A toy robot with an egg-shaped body needs a head cover that gives it its look, survives a 70 cm fall and carries the face and buttons; we make 50,000 a year. With x from the middle, y to the rear and z from the floor, the body's top edge rises from z 57 in front to a deck at z 70, where 2.3 mm screws come up at (±8, 42) and (±22.5, 8); the face unit hangs by two more at (±3.5, 10.5), z 81, and a switch board by four 2 mm screws at (±10, 14.5) and (±10, 35.5), z 74.2. A 16 mm button at (0, 25) and two of 5 mm at (±15, 25), with flanges topping out at z 85 and 81.2, enter from below, slide upright and mustn't turn, and a visor set flush with the body's egg has to be trapped all round without screws.

One ABS moulding does all of this, because every boss and guide can point straight down and leave with the core. The wall is 1.9 mm and sits 0.1 mm off the body where they overlap.

The lower edge laps 1.7 mm over the body's top edge and hides the joint. In front, only a chin strip about 3.5 mm high remains between that edge and the visor's opening; it holds body and visor edges together. The lower edge and the edge of the visor's opening have a 0.8 mm radius.

Round guides carry the buttons. Each ends 0.4 mm above its button's flange, so tolerances can't hold a switch down, and a slot in each takes a key that stops turning. The guides' mouths flare to lead the buttons in. Pilot holes are 1.8 mm for the 2.3 mm screws and 1.6 mm for the 2 mm ones. The rear is cut flat at y 50.4 as a land for the gate.

The part in CadQuery (millimetres):

```python
"""Helmet."""

import math
import cadquery as cq

RIB = 1.2  # ribs and inner walls
DRAFT, LONG_DRAFT = 1, 0.6  # degrees: on walls, ribs and posts; on core pins
PLAY = 0.15  # between mouldings that go together or run
SIDES = (1, -1)  # left, right
SEAM_Z = 17
EGG = [
    (SEAM_Z, -51, 54.5, 30, 23, 3.8, 4.2),
    (40, -47, 54, 29.7, 23, 3.1, 4),
    (57, -49, 54, 28, 23, 1.5, 2.8),
    (70, -32, 52, 31, 21, 1.4, 2.6),
    (75.5, -15, 47.5, 30, 16, 4.5, 2.2),
    (91.5, -2, 35, 16.5, 12, 3, 1.8),
    (91.5, 17, 17, 0, 17, 2, 2),
]
PROW, PROW_Z, PROW_HIGH, PROW_HALF = 1, 59, 9, 10  # the ridge down the middle of chin and visor
SHELL_PLAY = 0.1  # between egg and helmet
HELMET_OUT = 2  # the helmet stands this far proud of the egg
HELMET_EDGE = [(-60, 54.5), (-43, 55.4), (-31, 57.4), (-19, 60.2), (-9, 63.4), (3, 66.5), (15, 68), (27, 68.3)]  # y, z
HELMET_TAIL = 50.4
HELMET_LAP = 1.7  # over the body's top edge
DECK_Z = HELMET_EDGE[-1][1] + HELMET_LAP
SILL = [(-60, 58.6), (-41, 58.9), (-33, 59.5), (-22, 61.5), (-12, 64.5)]  # y, z: the lower edge of the visor's opening
BROW_Y, BROW_Z = -2.5, 73  # where that edge turns up into the brow
BROW_SWEEP, SILL_RISE, VISOR_HALF = 2.5, 0.22, 25  # towards the sides the brow sweeps back and the sill rises
RIM_R = 0.8  # on the helmet's edges
BUTTON_Y, START_D, SMALL_D, SMALL_X, BUTTON_PLAY = 25, 16, 5, 15, 0.2
KEY_W, KEY_OUT, KEY_H = 1, 0.9, 1.8  # keeps a button from turning
SMALL_TURN = 24
EAR_Y = 10.5
EAR_Z = 81
FACE_SCREWS = [(s * 3.5, EAR_Y) for s in SIDES]
BUTTON_BOARD_Z, START_FLANGE_Z, FLANGE_T = 74.2, 85, 1
BUTTON_FLOAT = 0.4  # between a button's flange and its guide, so that no tolerance holds a switch down
PAD_T = 1
BUTTON_SCREWS = [(s * 10, BUTTON_Y + t * 10.5) for s in SIDES for t in SIDES]
BRACKET_X = 22.5
BRACKET_Y = 8
HELMET_SCREWS = [(s * x, y) for x, y in ((8, 42), (BRACKET_X, BRACKET_Y)) for s in SIDES]
PILOT = 1.8
BOSS = 4.6
SMALL_PILOT = 1.6
SMALL_BOSS = 4.2
TACT_SWITCH_H = 5  # height of the button's top over the board


def taper(length, angle=DRAFT):
    return abs(length) * math.tan(math.radians(angle))


def side_plane(x, y=0, z=0):
    """A sketch plane seen from the robot's left: its x is the robot's y, its y is up."""
    return cq.Plane(origin=(x, y, z), xDir=(0, 1, 0), normal=(1, 0, 0))


def section_point(row, angle):
    """A point of a level section; the angle runs from the nose round the left side to the tail."""
    z, nose, tail, half, widest, front, rear = row
    across, along = math.sin(angle), -math.cos(angle)
    fullness, reach = (rear, tail - widest) if along > 0 else (front, widest - nose)
    size = (abs(across) ** fullness + abs(along) ** fullness) ** (-1 / fullness)
    return cq.Vector(half * across * size, widest + reach * along * size, z)


def section(point):
    """A closed section through point(angle), in a left and a right half."""
    step, count = 1e-4, 24
    angles = [math.pi * k / count for k in range(count + 1)]
    points = [point(a) for a in angles]
    ways = [(point(step) - points[0]) * (1 / step), (points[-1] - point(math.pi - step)) * (1 / step)]
    left = cq.Edge.makeSpline(points, tangents=ways, parameters=angles, scale=False)
    return cq.Wire.assembleEdges([left, left.mirror("YZ")])


def egg_row(t):
    last = len(EGG) - 1
    return [sum(math.comb(last, k) * t**k * (1 - t) ** (last - k) * row[i] for k, row in enumerate(EGG)) for i in range(7)]


def egg(out):
    """The solid egg, grown by out. Its tip lies under the start button."""
    def point(t, angle, level):
        here = section_point(egg_row(t), angle)
        around = section_point(egg_row(t), angle + 0.02) - section_point(egg_row(t), angle - 0.02)
        normal = around.cross(section_point(egg_row(t + 0.002), angle) - here).normalized()
        p = here + normal * out
        ridge = PROW * math.exp(-(((here.z - PROW_Z) / PROW_HIGH) ** 2)) * max(0, 1 - p.x / PROW_HALF) ** 2 * (angle < math.pi / 2)
        return cq.Vector(p.x * (0 < angle < math.pi), p.y - ridge, p.z if level is None else level)

    count, tip = 20, 0.985
    levels = {0: SEAM_Z, count: egg_row(tip)[0] + out}
    return cq.Solid.makeLoft([section(lambda a: point(tip * k / count, a, levels.get(k))) for k in range(count + 1)])


def under_helmet():
    """All that lies under the helmet's lower edge."""
    front, back = HELMET_EDGE[0], HELMET_EDGE[-1]
    return (
        cq.Workplane("YZ", origin=(-60, 0, 0))
        .spline(HELMET_EDGE, tangents=((1, 0), (1, 0)))
        .lineTo(90, back[1])
        .lineTo(90, -10)
        .lineTo(-90, -10)
        .lineTo(-90, front[1])
        .close()
        .extrude(120)
        .val()
    )


def visor_opening():
    """The wedge that opens the helmet for the visor."""
    brow, top = (BROW_Y, BROW_Z), (BROW_Y + 1.5, 115)
    profile = (
        cq.Workplane()
        .spline(SILL, tangents=((1, 0), (1, 0.36)))
        .spline([brow], tangents=((1, 0.36), (0.04, 1)), includeCurrent=True)
        .lineTo(*top)
        .lineTo(SILL[0][0], top[1])
        .close()
        .val()
    )
    stations = [profile.moved(side_plane(x, BROW_SWEEP * (x / VISOR_HALF) ** 2, SILL_RISE * x).location) for x in range(0, 41, 10)]
    left = cq.Solid.makeLoft(stations)
    return left.fuse(left.mirror("YZ"))


def posts(places, root, tip, d, angle=DRAFT):
    """Round posts that taper from root to a diameter d at tip."""
    cones = [
        cq.Solid.makeCone(d / 2 + taper(tip - root, angle), d / 2, abs(tip - root), cq.Vector(x, y, root), cq.Vector(0, 0, tip - root))
        for x, y in places
    ]
    return cq.Workplane(obj=cq.Compound.makeCompound(cones))


def cored(places, mouth, end, d):
    """Holes that core pins leave, of diameter d half way in."""
    return posts(places, mouth, end, d - taper(end - mouth, LONG_DRAFT), LONG_DRAFT)


def slab(x, y, wide, long, root, tip, angle=DRAFT):
    """A block that tapers from root to wide x long at tip."""
    more = 2 * taper(tip - root, angle)
    return (
        cq.Workplane(origin=(x, y, root))
        .rect(wide + more, long + more)
        .workplane(offset=tip - root)
        .rect(wide, long)
        .loft(ruled=True)
    )


def edges_between(half, *solids):
    """The edges of a left half along which the solids' skins meet."""
    skins = [solid.Shells()[0] for solid in solids]

    def between(edge):
        middle = edge.positionAt(0.5)
        return middle.x > 1 and max(skin.distance(cq.Vertex.makeVertex(*middle.toTuple())) for skin in skins) < 0.02

    return half.edges().filter(between)


def key_slot(d, mouth):
    """The key's slot in the button's guide, flared at its mouth."""
    size = (-d / 2 - 4 * PLAY, 0, 2 * KEY_OUT + 8 * PLAY, KEY_W + 2 * PLAY)
    return slab(*size, mouth, mouth + KEY_H + 2 * PLAY).union(slab(*size, mouth, mouth + 0.7, 30))


BUTTON_Z = BUTTON_BOARD_Z + TACT_SWITCH_H + PAD_T

outer, skin, crown = egg(HELMET_OUT), egg(HELMET_OUT / 2), 96
visor, under = visor_opening(), under_helmet()
start, small = [(0, BUTTON_Y)], [(s * SMALL_X, BUTTON_Y) for s in SIDES]
start_guide, small_guide = START_FLANGE_Z + BUTTON_FLOAT, BUTTON_Z + FLANGE_T + BUTTON_FLOAT

left_side = cq.Workplane().box(100, 300, 300, centered=(False, True, True))
helmet = cq.Workplane(obj=outer).cut(visor).cut(under).intersect(left_side)
for other in (visor, under):
    helmet = edges_between(helmet, outer, other).fillet(RIM_R)
helmet = helmet.mirror("YZ", union=True).cut(egg(SHELL_PLAY))

for inside in (
    posts(start, crown, start_guide, START_D + 2 * RIB + 0.4),  # button guides
    posts(small, crown, small_guide, SMALL_D + 2 * RIB + 0.2),
    posts(BUTTON_SCREWS, crown, BUTTON_BOARD_Z, SMALL_BOSS),
    posts(HELMET_SCREWS, crown, DECK_Z, BOSS),
    posts(FACE_SCREWS, crown, EAR_Z, BOSS),
):
    helmet = helmet.union(inside.intersect(skin))

for places, mouth, d in ((start, start_guide, START_D + BUTTON_PLAY), (small, small_guide, SMALL_D + BUTTON_PLAY / 2)):
    helmet = helmet.cut(posts(places, mouth, crown, d)).cut(posts(places, mouth, mouth + 1, d, 30))
helmet = helmet.cut(key_slot(START_D, start_guide - BUTTON_Z).translate((0, BUTTON_Y, BUTTON_Z)))
for s in SIDES:
    helmet = helmet.cut(
        key_slot(SMALL_D, small_guide - BUTTON_Z)
        .rotate((0, 0, 0), (0, 0, 1), 90 - s * (90 - SMALL_TURN))
        .translate((s * SMALL_X, BUTTON_Y, BUTTON_Z))
    )

for x, y in BUTTON_SCREWS:
    helmet = helmet.cut(cored([(x, y)], BUTTON_BOARD_Z, BUTTON_BOARD_Z + (13.3 if y < BUTTON_Y else 9.3), SMALL_PILOT))
for x, y in HELMET_SCREWS:
    helmet = helmet.cut(cored([(x, y)], DECK_Z, DECK_Z + (9 if y < BUTTON_Y else 7.2), PILOT))
helmet = helmet.cut(cored(FACE_SCREWS, EAR_Z, EAR_Z + 9.8, PILOT))
helmet = helmet.cut(cq.Workplane(origin=(0, HELMET_TAIL, 0)).box(200, 100, 300, centered=(True, False, True)))  # a land for the gate

result = helmet
```
